This inner frame ties a dispenser's dose dial to its lever and ratchet. Datum: dial axis and the frame's front plane; y runs to the foot, z to the left as seen from the front with the foot down.
- Dial: 6.15 mm bore, 4 mm hub, 0.2 mm in front; 2.9 mm screw. Its 3 mm peg, 1.5 mm long at radius 10.5, turns 240°, from 75° to 315° off y toward +z, and stops under 0.5 N m. Detent ball 3 mm at radius 12.3, 45° from y toward +z.
- Masking strip, 7 × 0.3 mm: slides 4 mm along y, 0.1 mm behind the front plane. Its follower's rivet head, 2.4 mm wide, stands out 0.4 mm behind it; the head's centre runs from y 5.5 to 9.5.
- Rack: 7 mm wide, 3.9 to 8 mm behind; pushed back with 23 N. A lug on its face, 4.6 mm wide, reaches forward to 2.9 mm behind.
- Lever: 13.8 mm wide, 3 mm pin at y 53.5, 26 mm behind; rests 8° toward the dial. Its 2 mm spring pin is driven in from the side, through the frame, at y 51.7, 13.1 mm behind. Its return spring pushes toward the foot at y 60, 9.8 mm behind.
- Pawl's end point: y 68.9, 1.5 mm in front, adjustable; 37 N.
- Carriage's upper stop: y 80.
- Shell: seat 2.6 mm behind, 4.3 mm sockets at y 76, ±11.5; 2.2 mm screws there and at y 30.
- Dial to end point: under 0.2 mm of change from damp.
- 20,000 a year.

Dose accuracy hangs on the 69 mm between dial and end point. Nylon could swell 0.3% in damp air, which is 0.2 mm and the whole allowance. I mould the frame in glass-filled PBT, which takes up very little water.

A flat deck 2.6 mm thick carries everything. On its front are a 6 mm post for the dial, a channel for the strip and a curved groove for the peg. At 0.5 N m the peg presses the groove's end with 48 N. Behind the deck, two cheeks at least 14 mm apart hold the lever's pin. The edge of the window between them is the lever's rest stop.

A cross bar 0.1 mm behind the rack takes the 23 N and also seats the return spring. Short ribs guide the rack's sides with 0.15 mm of play. The end point is an M3 set screw in a boss, because moulding alone wouldn't place it closely enough. Two collars locate the frame in the shell.

The model, in build123d:

```python
"""Bridge."""

from functools import cache
from math import cos, radians, sin, sqrt, tan
from build123d import *

WIDTH = 33
RIB_DRAFT = 0.6
SCREW_Y = (30, 76, 133)
SCREW_Z = (11.5, 11.5, 12)
SMALL_CLEAR = 2.4
LARGE_PILOT = 2.4
DOWEL_D, DOWEL_H = 4.2, 1.2  # two collars locate the bridge in the shell
PLAY = 0.2
DECK_T, DECK_W, DECK_END, DECK_OPEN = 2.6, 27.6, 80, 73
CHEEK_IN, CHEEK_OUT, BAR_X, BAR_Y = 7, 9.4, (8.1, 11.4), (60, 66)
STOP_X = -1.5
STOP_D = 3
CREST = 4
RACK_BACK = 8
RACK_W = 7
RACK_FACE, TOOTH_W = CREST - 0.1, 5.4  # the teeth lie sunk between two smooth ledges, on which the tongue slides
SETTINGS = 5
TONGUE_T = 0.3
TONGUE_W = 7
TONGUE_X = 0.1
PIVOT, REST, SWING = (26, 53.5), 8, 14
SHIELD_IN = 34
LEG_H = 4.5
LEG_EYE = 3.2
PIVOT_D = 3
PIN_D = 2
PRESS = 0.02
SPRING_PIN_R, PAWL_R = 13, 29.5
PAWL_NOSE = (1.2, 12.3)
DIAL_GAP = 0.2
HUB_H = 4
POST_D = 6
STEP = 60
CAM_R = 7.5
DIAL_SWEEP = (SETTINGS - 1) * STEP
PEG_R, PEG_ANGLE, PEG_D, PEG_H = 10.5, 255, 3, 1.5  # the dial's end stop, in a groove of the bridge
DETENT_R, DETENT_ANGLE, BALL_D, DIMPLE_D = 12.3, 45, 3, 1.8
POST_TOP = -DIAL_GAP - HUB_H - 0.1
COIL_D, COIL_WIRE, COIL_L = 3, 0.4, 6  # detent spring as fitted
GATE_Z = -6


def turned(x, y, angle):
    return Vector(x, y).rotate(Axis.Z, angle)


def leg_edge(x):
    """Where the resting dispensing lever's legs cross depth x: the bridge's deck stops them there."""
    a, b = (Vector(PIVOT) + turned(u, -v, REST) for u, v in ((0, LEG_EYE), (-SHIELD_IN, LEG_H)))
    return a.Y + (b.Y - a.Y) * (x - a.X) / (b.X - a.X)


REST_STOP = leg_edge(DECK_T)
SPRING_PIN, PAWL_PIN, PAWL_PIN_END = (Vector(PIVOT) + turned(-r, 0, a) for r, a in ((SPRING_PIN_R, REST), (PAWL_R, REST), (PAWL_R, REST - SWING)))
STOP_Y = PAWL_PIN_END.Y + PAWL_NOSE[1]
DETENT_AT = (DETENT_R * sin(radians(DETENT_ANGLE)), DETENT_R * cos(radians(DETENT_ANGLE)))
BALL_X = sqrt(BALL_D**2 - DIMPLE_D**2) / 2 - DIAL_GAP
DETENT_SPRING_X = BALL_X + sqrt(BALL_D**2 - (COIL_D - 2 * COIL_WIRE) ** 2) / 2  # the ball sits in the end coil
CASE_SCREWS = [(y, side * z) for y, z in zip(SCREW_Y, SCREW_Z) for side in (1, -1)]
DOWELS = [(y, z) for y, z in CASE_SCREWS if y == SCREW_Y[1]]


def prism(outline, x0, x1, draft=RIB_DRAFT):
    """An outline in (y, z), drawn from depth x0 to x1 and narrowing by the draft."""
    way = 1 if x1 > x0 else -1
    with BuildPart() as part:
        with BuildSketch():
            add(outline)
        extrude(amount=abs(x1 - x0), taper=draft)
    return Plane((x0, 0, 0), (0, 1, 0), (way, 0, 0)) * part.part


def block(x0, x1, y0, y1, width, z=0, draft=RIB_DRAFT):
    """A drafted rib or pocket, at full size at depth x0."""
    with BuildSketch() as outline:
        with Locations(((y0 + y1) / 2, 0)):
            Rectangle(y1 - y0, width)
    return Pos(0, 0, z) * prism(outline.sketch, x0, x1, draft)


def post(x0, x1, y, z, d, draft=RIB_DRAFT):
    """A drafted boss or hole, at full size at depth x0."""
    with BuildSketch() as outline:
        Circle(d / 2)
    return Pos(0, y, z) * prism(outline.sketch, x0, x1, draft)


def flare(depth):
    """What a width gains over this depth by its draft."""
    return 2 * depth * tan(radians(RIB_DRAFT))


def across(points, width, eye=None):
    """A side outline in (x, y), with a round eye (centre, radius) if given, drawn evenly across."""
    with BuildPart() as part:
        with BuildSketch():
            with BuildLine():
                Polyline(*points, close=True)
            make_face()
            if eye:
                with Locations(eye[0]):
                    Circle(eye[1])
        extrude(amount=width / 2, both=True)
    return part.part


def bridge_window():
    """The room between the bridge's cheeks; it opens both ways from the middle of the cross bar."""
    waist = sum(BAR_X) / 2
    front = block(0, waist, REST_STOP, DECK_OPEN, 2 * CHEEK_IN + flare(waist))
    stop = across([(0, leg_edge(0)), (DECK_T, REST_STOP), (DECK_T, REST_STOP + 1), (0, REST_STOP + 1)], 2 * CHEEK_IN)
    return front + stop, block(40, waist, 0, DECK_END, 2 * CHEEK_IN + flare(40 - waist))


@cache
def make_bridge(tapped=True):
    # Carries the dial and the lever's pivot and stops, and guides rack and tongue
    x, y = PIVOT
    with BuildPart() as bridge:
        add(across([(DECK_T, REST_STOP + 0.4), (x, y - LEG_EYE), (x, y + LEG_EYE), (BAR_X[1], BAR_Y[1]), (DECK_T, DECK_OPEN - 3)], WIDTH, (PIVOT, LEG_EYE)))
        add(block(DECK_T, 40, 0, DECK_END, 2 * CHEEK_OUT), mode=Mode.INTERSECT)
        with BuildSketch(Plane.YZ):
            Circle(DECK_W / 2)
            Rectangle(DECK_END, DECK_W, align=(Align.MIN, Align.CENTER))
        extrude(amount=DECK_T)
        add(bridge_window(), mode=Mode.SUBTRACT)
        add(block(*BAR_X, *BAR_Y, 2 * CHEEK_IN + 1, draft=0))  # backs the rack, and seats the return spring
        add(block(DECK_T, STOP_X - STOP_D, DECK_OPEN + 0.1, DECK_END - 0.1, 2 * STOP_D))  # the stop screw's boss
        for side in (1, -1):  # the rack's side guides, and two ledges that keep its lug off the deck
            add([block(DECK_T, RACK_BACK - 1, *run, 1.5, side * (RACK_W / 2 + 0.9)) for run in ((13, REST_STOP - 2), (DECK_OPEN + 1, DECK_END - 0.5))])
            add(block(DECK_T, RACK_FACE - 0.15, 2, REST_STOP - 2.5, 1.4, side * (TOOTH_W / 2 + 0.7)))
        add([post(DECK_T, DECK_T + DOWEL_H, y, z, DOWEL_D, 0) for y, z in DOWELS])
        add(block(0, DECK_T, DECK_END - 0.4, DECK_END + 1, 3, GATE_Z, draft=0), mode=Mode.SUBTRACT)  # clears the carriage's gate mark
        add(post(0, POST_TOP, 0, 0, POST_D, 0))
        add(post(-10, DECK_T, 0, 0, LARGE_PILOT, 0), mode=Mode.SUBTRACT)
        add(block(0, TONGUE_X + TONGUE_T + 0.1, POST_D / 2 + 0.1, REST_STOP + 1, TONGUE_W + 0.3, draft=0), mode=Mode.SUBTRACT)  # the tongue's channel
        add(block(0, 1.3, CAM_R - 3.5, CAM_R + 3.5, 2.8, draft=0), mode=Mode.SUBTRACT)  # room for the follower's rivet head
        with BuildSketch(Plane.YZ):  # groove for the dial's peg
            with BuildLine(mode=Mode.PRIVATE) as sweep_line:
                CenterArc((0, 0), PEG_R, 90 - PEG_ANGLE - DIAL_SWEEP / 2, DIAL_SWEEP)
            SlotArc(sweep_line.wire(), PEG_D + 2 * PLAY)
        extrude(amount=PEG_H + PLAY, mode=Mode.SUBTRACT)
        seat = DETENT_SPRING_X + COIL_L
        add(post(DECK_T, seat + 1.5, *DETENT_AT, 6))
        add(post(0, seat, *DETENT_AT, BALL_D + 0.3), mode=Mode.SUBTRACT)
        add([post(0, DECK_T + DOWEL_H, y, z, SMALL_CLEAR, 0) for y, z in CASE_SCREWS if y < DECK_END], mode=Mode.SUBTRACT)
        with Locations(PIVOT):
            Hole((PIVOT_D - PRESS) / 2)
        with Locations(SPRING_PIN):  # punch and anvil reach the spring pin through here
            Hole(PIN_D / 2 + 0.3)
        if tapped:
            with Locations(Plane((STOP_X, DECK_END, 0), z_dir=(0, 1, 0))):
                Hole(STOP_D / 2, DECK_END - STOP_Y)
    return bridge.part


result = make_bridge()
```
